The lever of a hand toggle press must come to rest just past the toggle's line. Two flat links, one on each side of the lever, then meet a stop each. Design that stop.

- It is carried by a steel plate 8 mm thick with a 12 mm hole. The plate's outer side is free, with at least 10 mm of room.
- Measured inwards from the plate's inner face, the link lies between 3.8 and 9.8 mm, and the lever's moving side at 10 mm.
- At rest, the link's rounded end comes to 7 mm from the hole's axis.
- Load: 3.8 kN sideways from the link. Most of it comes from an operator who still pulls with 300 N on a 449 mm lever with a 22 mm crank.
- The stop must not work loose over 500,000 closings.
- 800 a year, two per press.

A round stud does this: it needs no angular setting, and its radius fixes where the link stops. The head is 14 mm in diameter, so its side stands 7 mm from the axis. It is 8.5 mm long, covers 4.7 mm of the link's 6 mm thickness and stays 1.5 mm off the lever.

The shank is 11.95 mm for the 12 mm hole, and the shoulder seats on the plate's inner face. It is 12 mm long, so 4 mm stands out behind the plate for a weld all round, which cannot work loose.

The weakest section is the shank at the plate's face. The load acts about 6.2 mm away: 3,800 × 6.2 / 168 mm³ = 140 MPa. S355 bears that and welds well. The stud is turned from bar and blackened together with the plate after welding.

CAD program (CadQuery, mm):

```python
"""Shut stop."""

import cadquery as cq

PLAY = 0.05
STUD_D = 14
STUD_END = 12
STUD_REACH = 8.5
CARRIER_GAP = 40
SPAN = 64

end = (SPAN - CARRIER_GAP) / 2

result = (
    cq.Workplane("XY")
    .circle(STUD_D / 2)
    .extrude(-STUD_REACH)
    .union(cq.Workplane("XY").circle((STUD_END - PLAY) / 2).extrude(end))
)
```
